Between the copper coil and the steel core of a small motor, each side of each tooth needs insulation that passes 500 V AC and survives 140 °C for seconds at a time. Measured from the motor's axis and the tooth's centre line, the steel flank lies 1.5 mm off the line from x = 13.55 to 16.8 mm, with 0.18 mm corner radii, and is 8.8 mm long; the coil is 2.93 mm wide and reaches 3.4 mm off the line, an end cap at each end offers a rebate 0.4 mm deep, and the next tooth, insulated alike, stands at 30°. The yearly need is 240,000.

Slot room is the scarce thing here: the coil leaves 3.25 − 2.93 = 0.32 mm for insulation on both sides together. Calendered aramid paper, a thin card of 0.13 mm, fits and stands the heat. A moulded wall this thin would be hard to fill over 9 mm.

The paper is cut from a reel and folded hot into a channel. Its back lies on the tooth, and its two legs cover the tip side and the yoke. The legs reach 3.53 and 4.36 mm from the tooth's centre line, past the coil's outermost layer, yet stay 0.2 mm from the next tooth's liner. The folds have a 0.26 mm outside radius, so they clear the steel's 0.18 mm corners.

The length is 9.4 mm. That laps 0.3 mm into each cap's rebate and leaves 0.1 mm free at each end, so the paper never holds a cap off the steel.

The model, in CadQuery:

```python
"""Slot liner. A channel of paper along one side of a tooth, in one length. z = 0 is the core's middle."""

from math import cos, radians, tan
import cadquery as cq

TEETH = 12
TOOTH_PITCH = 360 / TEETH
SHEETS = 25
SHEET_PITCH = 0.352  # a sheet with its insulating coat
CORE_LENGTH = SHEETS * SHEET_PITCH  # the die gauges the strip, and holds this within half a sheet
TOOTH_W = 3
YOKE_X = 16.8  # the yoke's flat inner face
TIP_ROOT_X = 13.55
LINER, LINER_BEND_R = 0.13, 0.13  # aramid paper
LINER_LAP = 0.3  # cut to run so far past each end of the stack, into the bobbin's rebate
WINDOW_X0, WINDOW_X1 = TIP_ROOT_X + LINER, YOKE_X - LINER
BOBBIN_GAP = 0.2  # between neighbours


def slot_edge(x):
    """How far a tooth's insulation may reach sideways at x."""
    half = radians(TOOTH_PITCH / 2)
    return x * tan(half) - BOBBIN_GAP / 2 / cos(half)


section = [
    (TIP_ROOT_X, slot_edge(TIP_ROOT_X)),
    (TIP_ROOT_X, TOOTH_W / 2),
    (YOKE_X, TOOTH_W / 2),
    (YOKE_X, slot_edge(WINDOW_X1)),
    (WINDOW_X1, slot_edge(WINDOW_X1)),
    (WINDOW_X1, TOOTH_W / 2 + LINER),
    (WINDOW_X0, TOOTH_W / 2 + LINER),
    (WINDOW_X0, slot_edge(TIP_ROOT_X)),
]

liner = (
    cq.Workplane("XY")
    .polyline(section)
    .close()
    .extrude(CORE_LENGTH / 2 + LINER_LAP, both=True)
)
liner = liner.edges("|Z").edges("<Y").fillet(LINER_BEND_R + LINER)  # outside of the bends
liner = liner.edges("|Z").edges(">>Y[1]").fillet(LINER_BEND_R)  # inside of the bends

result = liner
```
